The cover closes a robot joint's electronics and steadies its central tube. Distances run back from its front face; angles are from the rear.
- Front neighbour: 110 across, 89.98 spigot, 4 long, with a 1.5 O-ring; takes four M3 × 20 screws on radius 51, at 60° + 90°, 5 deep. A 3 mm dowel at 40° stands out 4.25.
- Tube: 20 across, ends at 25.3. Its 20 × 27 × 4 bearing starts at 15 and may sit 0.08 off centre; a 20 × 26 × 4 seal starts at 19.5.
- Circuit board: 88 across, rear face at 11.6. Transistor pairs at radius 32, 0/270/315°, tops at 12.6, shed heat through 7 × 12 pads, 1.2 thick when squeezed.
- Five plugs with sockets, up to 5 tall, at 56/124/165/180/221°.
- Glands: M16 × 1.5 at radius 33, 93.5°; M12 × 1.5 at radius 38, 148.5°.
- IP54; 1,000 a year.

The cover is also the transistors' heat sink, which rules out plastic. It is turned and milled from 6061 bar, with the register and both tube seats cut in one chucking.

The floor is 4.5 thick, three turns of the glands' 1.5 pitch. Its inside lies at 15.5. Three bosses, 7.4 × 12.4, come down to 13.8 and squeeze the pads to 1.2. The tallest plugs reach 16.6, so the floor has recesses 1.8 deep over the sockets; 2.7 of metal remains.

The bearing seat is 27.16. Its 0.16 of play lets the bearing take the tube's own position, up to 0.08 off centre, before its bond cures; a tight seat would bend the tube. The seal stands in its own 26 bore, 0.5 behind the bearing. A boss 33 across carries both and ends at 24.3, so the tube stands 1 proud.

The side wall is 10 thick and holds the screws, whose heads are sunk 5.

The model, in FreeCAD:

```python
"""Rear cover."""

import math
import FreeCAD as App
import Part
from FreeCAD import Vector

BODY_D = 110
RING_L = 18.5
BRIM_L = 3
PLATE_L = 4.2
HOUSING_L = 34.5
BAND_L = 7.5
COVER_L = 20
Z_RING = 18
Z_BRIM = Z_RING + RING_L
Z_PLATE = Z_BRIM + BRIM_L
Z_HOUSING = Z_PLATE + PLATE_L
Z_BAND = Z_HOUSING + HOUSING_L
Z_COVER = Z_BAND + BAND_L
Z_REAR = Z_COVER + COVER_L
SEAM, EDGE, LEAD = 0.3, 0.2, 0.5  # chamfers: at a seam, on a broken edge, as a lead-in
FIXED_R = 51
POWER_GLAND = (16, 18, 14, 25, 4, 7.5)
POWER_GLAND_AT = (33, 93.5)
SIGNAL_GLAND = (12, 14, 16, 23, 4, 5)
SIGNAL_GLAND_AT = (38, 148.5)
CLEAR = {2: 2.4, 2.5: 2.9, 3: 3.4, 4: 4.5}
M3_COUNTERBORE = 6
SPIGOT_D = 90
DOWEL_HOLE = 3.1
DOWEL_DEPTH = 5
SEAM_DOWEL_AT = (FIXED_R, 40)
GROOVE_W = 2
GROOVE_DEPTH = 1.2
RECESS_D = SPIGOT_D + 2 * GROOVE_W
TUBE_BEARING = (20, 27, 4)
COVER_SEAL = (20, 26, 4)
TUBE_SEAT = TUBE_BEARING[1] + 0.16  # the bond takes up the 0.08 by which all pilots together can set the cover off the tube
SEAL_GAP = 0.5  # between the tube bearing and the back of the cover's seal
WINDOW_AT = 180
COVER_SCREWS = range(60, 360, 90)
COVER_SINK = 5
COVER_WALL, BOSS_D, COVER_LIP = 4.5, 33, 0.8
Z_FLOOR = Z_REAR - COVER_WALL
Z_TUBE_BEARING, Z_COVER_SEAL = Z_FLOOR - SEAL_GAP, Z_FLOOR + TUBE_BEARING[2]
Z_END = Z_COVER_SEAL + COVER_SEAL[2] + COVER_LIP
ROOM_D, RECESS_DEPTH, RECESS_MARGIN, RECESS_CORNER = 89, 1.8, 1, 2.7  # the cover's floor, and its recesses over the sockets
DRIVE_T = 1.6
POST_L = 10
Z_DRIVE = Z_COVER + POST_L
BRIDGE_R = 32
BRIDGES = (0, 315, 270)
FET_SIZE = (6, 5, 1)
PAD_SIZE, PAD_CORNER, PAD_SQUEEZE = (7, 12, 1.5), 2, 0.3  # stuck on a boss in the cover
Z_SINK = Z_DRIVE + DRIVE_T + FET_SIZE[2] + PAD_SIZE[2] - PAD_SQUEEZE
POWER_SOCKET, MOTOR_SOCKET = (35.6, 56, 90), (35.6, 221, -90)  # XT30, MR30
SIGNAL_SOCKET, BRAKE_SOCKET, THERMISTOR_SOCKET = (37, 124, 99), (29, WINDOW_AT, 0), (30, WINDOW_AT - 15, 15)  # JST GH
POWER_PINS = (-2.5, 2.5)
MOTOR_PINS = (-3.5, 0, 3.5)
SIGNAL_WAYS, BRAKE_WAYS, THERMISTOR_WAYS = 6, 2, 3
BIG_SOCKETS = {"Power": (POWER_SOCKET, POWER_PINS), "Motor": (MOTOR_SOCKET, MOTOR_PINS)}
GH_SOCKETS = {"Signal": (SIGNAL_SOCKET, SIGNAL_WAYS), "Brake": (BRAKE_SOCKET, BRAKE_WAYS), "Thermistor": (THERMISTOR_SOCKET, THERMISTOR_WAYS)}
BIG_SOCKET_L = 9
BIG_PLUG_H = 5
BIG_PLUG_L = 8
GH_SOCKET_L = 4.1
GH_PLUG_L = 2.5
GH_PITCH = 1.25
SINK, FLOOR, COVER_END = Z_SINK - Z_COVER, Z_FLOOR - Z_COVER, Z_END - Z_COVER
TUBE_BEARING_STOP = Z_TUBE_BEARING + TUBE_BEARING[2] - Z_COVER
COVER_SECTION = (
    [(BODY_D, 0, SEAM), (BODY_D, COVER_L, SEAM), (BOSS_D, COVER_L), (BOSS_D, COVER_END, LEAD)],
    [(RECESS_D, 0), (RECESS_D, GROOVE_DEPTH), (SPIGOT_D, GROOVE_DEPTH, SEAM), (SPIGOT_D, SINK), (TUBE_SEAT, SINK, SEAM),
     (TUBE_SEAT, TUBE_BEARING_STOP), (COVER_SEAL[1], TUBE_BEARING_STOP, EDGE), (COVER_SEAL[1], COVER_END - COVER_LIP),
     (22, COVER_END - COVER_LIP), (22, COVER_END, EDGE)])


def polar(r, angle):
    return r * math.cos(math.radians(angle)), r * math.sin(math.radians(angle))


def turn(angle):
    return App.Rotation(Vector(0, 0, 1), angle)


def spots(r, angles, z=0):
    """Places on a circle, each with its x pointing outward."""
    return [App.Placement(Vector(*polar(r, a), z), turn(a)) for a in angles]


def half(section):
    """The face that is revolved, with the chamfers cut."""
    outside, inside = section
    loop = [*outside, *reversed(inside)]
    corners = []
    for k, (d, z, *chamfered) in enumerate(loop):
        here = Vector(d / 2, 0, z)
        if chamfered:
            for n in (loop[k - 1], loop[(k + 1) % len(loop)]):
                along = Vector(n[0] / 2, 0, n[1]) - here
                along.normalize()
                corners.append(here + along * chamfered[0])
        else:
            corners.append(here)
    return Part.Face(Part.makePolygon(corners + corners[:1]))


def rounded_block(length, width, height, corner):
    """Centred on the z axis, standing on z = 0."""
    block = Part.makeBox(length, width, height, Vector(-length / 2, -width / 2, 0))
    return block.makeFillet(corner, [e for e in block.Edges if e.BoundBox.ZLength > height / 2])


def mouth(socket):
    """On the drive board's rear face: x points out of the socket, z away from the board."""
    r, angle, facing = socket
    return App.Placement(Vector(*polar(r, angle), DRIVE_T), turn(angle + facing))


def big_width(pins):
    return 2 * pins[-1] + BIG_PLUG_H


def gh_width(ways):
    return GH_PITCH * (ways - 1) + 4.5


def pad_bosses():
    boss = rounded_block(PAD_SIZE[0] + 0.4, PAD_SIZE[1] + 0.4, FLOOR - SINK, PAD_CORNER + 0.2)
    return [boss.transformed(spot.toMatrix()) for spot in spots(BRIDGE_R, BRIDGES, SINK)]


def socket_recesses():
    """Each recess in the cover's floor, over a socket and its plug: its place, length and width."""
    big = [(socket, BIG_SOCKET_L, BIG_PLUG_L, big_width(pins)) for socket, pins in BIG_SOCKETS.values()]
    small = [(socket, GH_SOCKET_L, GH_PLUG_L, gh_width(ways)) for socket, ways in GH_SOCKETS.values()]
    return [(mouth(socket) * App.Placement(Vector((plug - body) / 2, 0, FLOOR - DRIVE_T), App.Rotation()),
             body + plug + 2 * RECESS_MARGIN, width + 2 * RECESS_MARGIN)
            for socket, body, plug, width in big + small]


cover = half(COVER_SECTION).revolve(Vector(0, 0, 0), Vector(0, 0, 1), 360)

room = Part.makeCylinder(ROOM_D / 2, FLOOR - SINK, Vector(0, 0, SINK))
room = room.cut([Part.makeCylinder(BOSS_D / 2, FLOOR - SINK, Vector(0, 0, SINK)), *pad_bosses()])
cover = cover.cut(room)

recesses = [rounded_block(length, width, RECESS_DEPTH, RECESS_CORNER).transformed(place.toMatrix())
            for place, length, width in socket_recesses()]
cover = cover.cut(recesses[0].multiFuse(recesses[1:]).removeSplitter()).removeSplitter()

holes = [Part.makeCylinder(DOWEL_HOLE / 2, DOWEL_DEPTH, Vector(*polar(*SEAM_DOWEL_AT), 0))]
for angle in COVER_SCREWS:
    x, y = polar(FIXED_R, angle)
    holes.append(Part.makeCylinder(CLEAR[3] / 2, COVER_L, Vector(x, y, 0)))
    holes.append(Part.makeCylinder(M3_COUNTERBORE / 2, COVER_SINK, Vector(x, y, COVER_L - COVER_SINK)))
for gland, place in ((POWER_GLAND, POWER_GLAND_AT), (SIGNAL_GLAND, SIGNAL_GLAND_AT)):
    holes.append(Part.makeCylinder(gland[0] / 2, COVER_END, Vector(*polar(*place), 0)))
cover = cover.cut(holes).removeSplitter()

result = cover
Part.show(result)
```
